Inside the column of a chest stand a 52 kg carriage hangs on two ropes and is balanced by a counterweight. This piece joins the ropes and the brakes to the carriage's two steel cheeks, which stand 220 mm apart. The ropes come straight down 30 mm to each side of the middle and end in M6 studs 35 mm long. Both must be adjustable so that they share the load, and either must be able to carry all 510 N. Three brake magnets, each on two M4 screws 64 mm apart, sit one above the other at 60 mm pitch and together hold 600 N. A measuring wire ends 69 mm to one side.

Everything here lies in one plane between the cheeks, so a single 10 mm plate, 220 x 240 mm, welded in at both sides, does the job of several brackets.

Each rope stud enters through the top edge and passes a 15 mm bridge into a window of 24 x 40 mm. Two nuts sit there, one to set the rope and one to lock it, with room for a spanner. With one rope carrying everything, the bridge bends over 24 mm: 510 x 24 / 4 = 3,060 N mm. At the 6.6 mm hole only 3.4 mm of thickness is left, which gives 24 MPa.

The magnets' M4 threads run down the middle strip, which stays 104 mm wide. On either side I cut out 42 x 180 mm. That removes 1.2 kg, and the counterweight gets lighter by as much.

The plate is laser-cut S235. The stud holes and the wire's M4 thread are then drilled into its top edge in a jig.

CAD program (CadQuery, mm):

```python
"""Rope yoke. Carries three brake magnets. Each rope's stud has two nuts in a window, by which the ropes are set to share the load.
Drawn lying flat: y points up in the stand, x = 0 is midway between the cheeks, and the magnets sit on the face z = 0."""

import cadquery as cq

BOTH = (1, -1)
CLEAR = {3: 3.4, 4: 4.5, 5: 5.5, 6: 6.6, 8: 9, 10: 11}
MAGNET_EARS = 32
SHEAVE_W = 12
LUG_SPAN = 72
DRAW_WIRE = (60, 60, 60)
CHEST_WIRE_AT = (-66, 100)
CHEEK_Y = 110
YOKE_BAR = (240, 10)
YOKE_BRAKES = (-95, -35, 25)
YOKE_BRIDGE = 15
CHEST_ROPE_Y = (LUG_SPAN - SHEAVE_W) / 2


def window(points, length, width, r=3):
    return (
        cq.Workplane("XY")
        .pushPoints(points)
        .rect(length, width)
        .extrude(-YOKE_BAR[1])
        .edges("|Z")
        .fillet(r)
    )


CHEST_WIRE_Y = CHEST_WIRE_AT[1] - DRAW_WIRE[0] / 2 - 1
YOKE_EDGE = cq.Workplane("XZ", origin=(0, YOKE_BAR[0] / 2, -YOKE_BAR[1] / 2))

result = (
    cq.Workplane("XY")
    .rect(2 * CHEEK_Y, YOKE_BAR[0])
    .pushPoints([(side * MAGNET_EARS, y) for y in YOKE_BRAKES for side in BOTH])
    .circle(4 / 2)
    .extrude(-YOKE_BAR[1])
    .cut(window([(side * CHEST_ROPE_Y, YOKE_BAR[0] / 2 - YOKE_BRIDGE - 20) for side in BOTH], 24, 40))
    .cut(window([(side * 73, -10) for side in BOTH], 42, 180, 10))
    .copyWorkplane(YOKE_EDGE)
    .pushPoints([(side * CHEST_ROPE_Y, 0) for side in BOTH])
    .circle(CLEAR[6] / 2)
    .cutBlind(YOKE_BRIDGE)
    .copyWorkplane(YOKE_EDGE)
    .pushPoints([(CHEST_WIRE_Y, 0)])
    .circle(4 / 2)
    .cutBlind(10)
)
```
